- Houses the steering motor and gears on top of a toy crawler's front axle.
- Datum: the axle's centre; x left, y rearward, z up, in mm.
- Two axle posts end at (±36, −1, 31), each with a 2.6 screw from above.
- Motor: 20.1 across, 15.1 over flats, 25 long, axis at x 18, z 30.5, front face at y −3.7 looking rearward; its rear boss is 6.1 across.
- Gear pins, 2 across, rear ends at y 5.8: at (5.5, 31.0) and (−0.9, 41.7), 20 long; at (−6.8, 30.7), 26 long. They must hold their distances without adjustment.
- Output shaft, 6.6 across, at (−21.5, 33.5), leaves forward and turns an arm from y −22.3 on. It passes 0.53 N m; its teeth push with 45 N.
- A cover closes the rear at y 5.2 with three 2 mm screws. It takes the pins' rear ends in 2.14 holes, and also carries the output shaft's rear end and the motor's front rim.
- Grit and splashes; 60,000 a year.

Gears without adjustment need all their centres at either end from one piece, so this case places the front ends of the pins, and the cover their rear ends. The case also carries the output shaft right in front of its teeth. It is a deep ABS moulding, open to the rear, with 1.6 mm walls; motor, pins and gears all go in from that side.

Each pin stands in a blind post on the front wall. The holes taper to 2.0 mm at their floors, so the pin is held at depth and the core still draws. It is held only there: the taper lets it lean by 0.6°, or 0.2 to 0.3 mm at its rear end, until the cover takes it. The cover's holes must therefore be as true to their places as these. The output shaft runs in a 6.7 mm bore, 5.4 mm long, in a boss behind the front wall.

The motor reaches forward to y −28.7, 8.3 mm beyond the gear room. A round cap, moulded on in front with thinner sides of about 1.0 mm, takes its end: the rear boss sits in a 6.16 mm hole, and two ribs on the flats keep it from turning.

Feet reach out to the posts at z = 31, with 2.8 mm holes for the screws. A slide forms these holes, since they lie across the mould's opening.

CAD program (CadQuery, mm):

```python
"""Steering case."""

from math import acos, atan2, cos, degrees, dist, radians, sin, tan
import cadquery as cq

WALL = 1.6
DRAFT = 0.6
COVE, ROOM_CORNER = WALL / 2, 1.4  # inside corners: where walls meet a floor, and between walls at a room's mouth
CLEAR = 2.8
SMALL_PILOT, SMALL_CLEAR, SMALL_BOSS = 1.55, 2.2, 4.4  # for 2 mm tapping screws
PINION = (10, 0.5, 0.3)
STEER_WHEEL, SECTOR_WHEEL = (40, 0.5, -0.3), (50, 0.5, -0.3)
STEER_STAGES = [(PINION, STEER_WHEEL)] * 3 + [(PINION, SECTOR_WHEEL)]
STEER_CENTRES = [(a[0] + b[0]) * a[1] / 2 for a, b in STEER_STAGES]
CLUTCH_FACES, MIDDLE_FACES, STEER_FACES = (3, 7.4), (3.5, 8), (3.5, 11.5)
GEAR_PIN_D = 2
BOX_SCREW, BOX_SEAT = (36, -1), 31
BOX_FRONT, BOX_REAR, BOX_CAP = -22, 5.2, -33.6
BOX_RIGHT, BOX_LEFT, BOX_BOTTOM, BOX_TOP, BARREL_OUT = -29, 11, 18.4, 50.5, 12.1
HOOD_HALF, HOOD_TOP, HOOD_FRONT = 12, 54.6, -12
CAP_EAR_R, CAP_EAR_ANGLE = 12.2, 135
STEER_MOTOR_AT, STEER_MOTOR_FACE, MOTOR_PLAY, MOTOR_SEAT, SECTOR_AT = (18, 30.5), -3.7, 0.03, 2.4, (-21.5, 33.5)
CLUTCH_Y, CLUTCH_RISE, MIDDLE_GEAR_Y, STEER_GEAR_Y, STEER_GEAR_DROP, SECTOR_Y = 3, 2.3, -0.6, -4.9, 10.7, -9
STEER_PIN_Y, STEER_PIN_L, LAST_PIN_L = 5.8, 20, 26
COVER_SCREWS, CORNER_SCREW, CORNER_SINK = [(13.4, 44.4), (-26, 21.4)], (-24.7, 46.2), 1.2  # two from behind, one from the front
SECTOR_SHAFT_D = 6.6
SECTOR_FACE = 7.4


def polar(r, angle, centre=(0, 0)):
    return centre[0] + r * cos(radians(angle)), centre[1] + r * sin(radians(angle))


def bearing(a, b):
    return degrees(atan2(b[1] - a[1], b[0] - a[0]))


def between(a, ra, b, rb):
    """The point ra from a and rb from b, on the left of the way from a to b."""
    d = dist(a, b)
    return polar(ra, bearing(a, b) + degrees(acos((ra**2 + d**2 - rb**2) / (2 * ra * d))), a)


def slope(length, angle=DRAFT):
    return abs(length) * tan(radians(angle))


def outline(points, r=0):
    """A polygon; a third number on a point is that corner's radius."""
    sketch = cq.Sketch().polygon([p[:2] for p in [*points, points[0]]])
    for p in points:
        if radius := p[2] if len(p) > 2 else r:
            corner = cq.selectors.NearestToPointSelector((p[0], p[1], 0))
            sketch = sketch.reset().vertices(corner).fillet(radius)
    return sketch.reset()


def block(u0, u1, v0, v1, r=0):
    u0, u1 = sorted((u0, u1))
    return outline([(u0, v0), (u1, v0), (u1, v1), (u0, v1)], r)


def discs(d, *centres):
    return cq.Sketch().push(centres).circle(d / 2).reset()


def prism(sketch, start, end, draft=0):
    """The sketch (x, z) carried along y; with draft it narrows toward the end."""
    solid = cq.Workplane("XZ").placeSketch(sketch).extrude(abs(end - start), taper=draft)
    if end > start:
        solid = solid.mirror("XZ")
    return solid.translate((0, start, 0))


def hollow(sketch, mouth, floor):
    """The room in a moulding: a drafted prism that is rounded where its walls meet its floor."""
    return prism(sketch, mouth, floor, DRAFT).faces("<Y").edges().fillet(COVE)


def turned(profile, at):
    """Revolves points (radius, place along y, corner radius) about a centre (x, z)."""
    solid = cq.Workplane("XY").placeSketch(outline(profile)).revolve(360, (0, 0, 0), (0, 1, 0))
    return solid.translate((at[0], 0, at[1]))


def hole(d, mouth, end, at, lead=0.3):
    """A cored hole with a lead-in; a deep one has draft."""
    way, r = (1 if end > mouth else -1), d / 2
    taper = slope(end - mouth) / 2 if abs(end - mouth) > 3 else 0
    return turned([(0, mouth), (r + taper + lead, mouth), (r + taper, mouth + way * lead), (r - taper, end), (0, end)], at)


def boss(d, foot, tip, at):
    """A round boss with draft, d across at its foot, where it runs into the wall with a cove."""
    r, rim, buried = d / 2, d / 2 + COVE + 0.1, foot - (COVE if tip > foot else -COVE)
    return turned([(0, buried), (rim, buried), (rim, foot), (r, foot, COVE), (r - slope(tip - foot), tip), (0, tip)], at)


CLUTCH_AT = polar(STEER_CENTRES[0], 180 - CLUTCH_RISE, STEER_MOTOR_AT)
STEER_GEAR_AT = polar(STEER_CENTRES[3], -STEER_GEAR_DROP, SECTOR_AT)
MIDDLE_GEAR_AT = between(STEER_GEAR_AT, STEER_CENTRES[2], CLUTCH_AT, STEER_CENTRES[1])


def half_moon(at, away_from):
    """A thrust pad on the side of a pin that the neighbouring wheel leaves free."""
    way = bearing(away_from, at)
    return outline([polar(2.6, way + a, at) for a in (-90, -50, 0, 50, 90)], 0.5)


def box_outline():
    (x, z), r = STEER_MOTOR_AT, BARREL_OUT
    return outline([(BOX_RIGHT, BOX_BOTTOM, 3), (x + r, BOX_BOTTOM, 11.5), (x + r, z + r, 11.5), (BOX_LEFT, z + r, 1), (BOX_LEFT, BOX_TOP, 2.5), (BOX_RIGHT, BOX_TOP, 2.5)])


def hood_outline():
    return block(-HOOD_HALF, HOOD_HALF, STEER_MOTOR_AT[1], HOOD_TOP - 0.3, 2.5)


def box_room():
    """The room in the steering case, with its hood and the motor's cap."""
    (x, z), r = STEER_MOTOR_AT, BARREL_OUT - WALL
    right, left, bottom, top = BOX_RIGHT + WALL, BOX_LEFT - WALL, BOX_BOTTOM + WALL, BOX_TOP - WALL
    plan = outline([(right, bottom, ROOM_CORNER), (x + r, bottom, 11.5 - WALL), (x + r, z + r, 11.5 - WALL), (left, z + r, 1 + WALL),
                    (left, top, ROOM_CORNER), (right, top, ROOM_CORNER)])
    hood = block(-HOOD_HALF + WALL, HOOD_HALF - WALL, z + WALL, HOOD_TOP - 0.3 - WALL, ROOM_CORNER)
    return (
        hollow(plan, BOX_REAR, BOX_FRONT + WALL)
        .union(hollow(hood, BOX_REAR, HOOD_FRONT + WALL))
        .union(hollow(discs(2 * (BARREL_OUT - WALL - 0.3), STEER_MOTOR_AT), BOX_FRONT + 2 * WALL, BOX_CAP + WALL))
    )


MOTOR_130 = dict(flats=15.1, body=25, boss=6.1)

(x, z), inner, cap = STEER_MOTOR_AT, BOX_FRONT + WALL, STEER_MOTOR_FACE - MOTOR_130["body"] - 0.05
clutch_end, middle_end, gear_end = (y - faces[1] - 0.2 for y, faces in ((CLUTCH_Y, CLUTCH_FACES), (MIDDLE_GEAR_Y, MIDDLE_FACES), (STEER_GEAR_Y, STEER_FACES)))
ears = [polar(s * CAP_EAR_R, CAP_EAR_ANGLE, STEER_MOTOR_AT) for s in (1, -1)]

case = (
    prism(box_outline(), BOX_REAR, BOX_FRONT, DRAFT)
    .union(prism(hood_outline(), BOX_REAR, HOOD_FRONT, DRAFT))
    .union(prism(block(-HOOD_HALF - 1.4, HOOD_HALF + 1.4, HOOD_TOP - 1.8, HOOD_TOP, 0.6), BOX_REAR, HOOD_FRONT - 2.5, DRAFT))
)
# the motor's cap, with its flange, ears and dimples, is moulded in one with the case
case = (
    case.union(turned([(0, BOX_FRONT), (11.75, BOX_FRONT), (11.7, BOX_FRONT - 2), (11.2, BOX_FRONT - 2), (11.1, BOX_CAP + 3), (10.4, BOX_CAP + 0.6), (9, BOX_CAP), (5, BOX_CAP),
                       (4, BOX_CAP - 1.4), (0, BOX_CAP - 1.4)], STEER_MOTOR_AT))
    .union(prism(discs(4.2, ears[0]), BOX_FRONT + 1, BOX_FRONT - 2.6, DRAFT))
    .union(prism(discs(4.2, ears[1]), BOX_REAR, BOX_FRONT - 2.6, DRAFT))
    .cut(prism(discs(1.6, *ears), BOX_FRONT - 2.6, BOX_FRONT - 1))
    .cut(prism(discs(1.8, *[polar(7, a, STEER_MOTOR_AT) for a in (35, -25)]), BOX_CAP, BOX_CAP + 0.5))
    .union(prism(discs(6, (CORNER_SCREW[0], BOX_TOP - 2.2)), BOX_FRONT + 13.5, BOX_FRONT, DRAFT))  # the boss along the upper right corner
    .union(prism(discs(SMALL_BOSS + 0.6, COVER_SCREWS[0]), BOX_REAR, BOX_REAR - 10, DRAFT))
)
for s, wall in ((1, x + BARREL_OUT - 1), (-1, BOX_RIGHT + 1)):  # feet
    case = case.union(prism(block(wall, s * (BOX_SCREW[0] + 3.6), BOX_SEAT - 0.07, BOX_SEAT + 2.27), BOX_REAR, BOX_SCREW[1] - 3.6, DRAFT))
case = case.cut(box_room())

# the motor sits by its rear boss; two ribs on its flats hold it until the cover takes its front rim
case = case.union(boss(9, BOX_CAP + WALL, cap, STEER_MOTOR_AT))
for s in (1, -1):
    case = case.union(prism(block(x + s * MOTOR_130["flats"] / 2, x + s * 10.8, z - 0.9, z + 0.9), BOX_CAP + WALL, STEER_MOTOR_FACE - MOTOR_SEAT - 1, DRAFT))
case = (
    case.cut(hole(MOTOR_130["boss"] + 2 * MOTOR_PLAY, cap, BOX_CAP + WALL, STEER_MOTOR_AT))
    .union(prism(discs(4.6, CLUTCH_AT, MIDDLE_GEAR_AT), inner, middle_end, DRAFT))
    .union(prism(half_moon(CLUTCH_AT, STEER_GEAR_AT), inner, clutch_end, DRAFT))
    .union(prism(discs(4.6, STEER_GEAR_AT), inner, gear_end, DRAFT))
)
for at, mouth, length in ((CLUTCH_AT, clutch_end, STEER_PIN_L), (MIDDLE_GEAR_AT, middle_end, STEER_PIN_L), (STEER_GEAR_AT, gear_end, LAST_PIN_L)):
    floor = STEER_PIN_Y - length - 0.1  # each pin bears at the bottom of its hole, and in the cover
    case = case.cut(prism(discs(GEAR_PIN_D + 2 * slope(mouth - floor), at), mouth, floor, DRAFT))
case = case.union(prism(discs(SMALL_BOSS + 0.2, COVER_SCREWS[1]), inner, BOX_REAR, DRAFT))
for at in COVER_SCREWS:
    case = case.cut(hole(SMALL_PILOT, BOX_REAR, BOX_REAR - 8.5, at))
case = (
    case.union(prism(block(BOX_RIGHT + 1, CORNER_SCREW[0] + 3, CORNER_SCREW[1] - 3, BOX_TOP - 1, 1.5), inner, inner + CORNER_SINK))
    .cut(hole(4.2, BOX_FRONT, BOX_FRONT + CORNER_SINK, CORNER_SCREW, 0.2))
    .cut(prism(discs(SMALL_CLEAR, CORNER_SCREW), BOX_FRONT, inner + CORNER_SINK))
    .union(prism(discs(9.6, SECTOR_AT), inner, SECTOR_Y - SECTOR_FACE - 0.2, DRAFT))
    .cut(hole(SECTOR_SHAFT_D + 0.1, SECTOR_Y - SECTOR_FACE - 0.2, BOX_FRONT, SECTOR_AT))
    .cut(
        cq.Workplane("XY", origin=(0, 0, BOX_SEAT - 1))
        .pushPoints([(s * BOX_SCREW[0], BOX_SCREW[1]) for s in (1, -1)])
        .circle(CLEAR / 2)
        .extrude(4)
    )
)

result = case
```
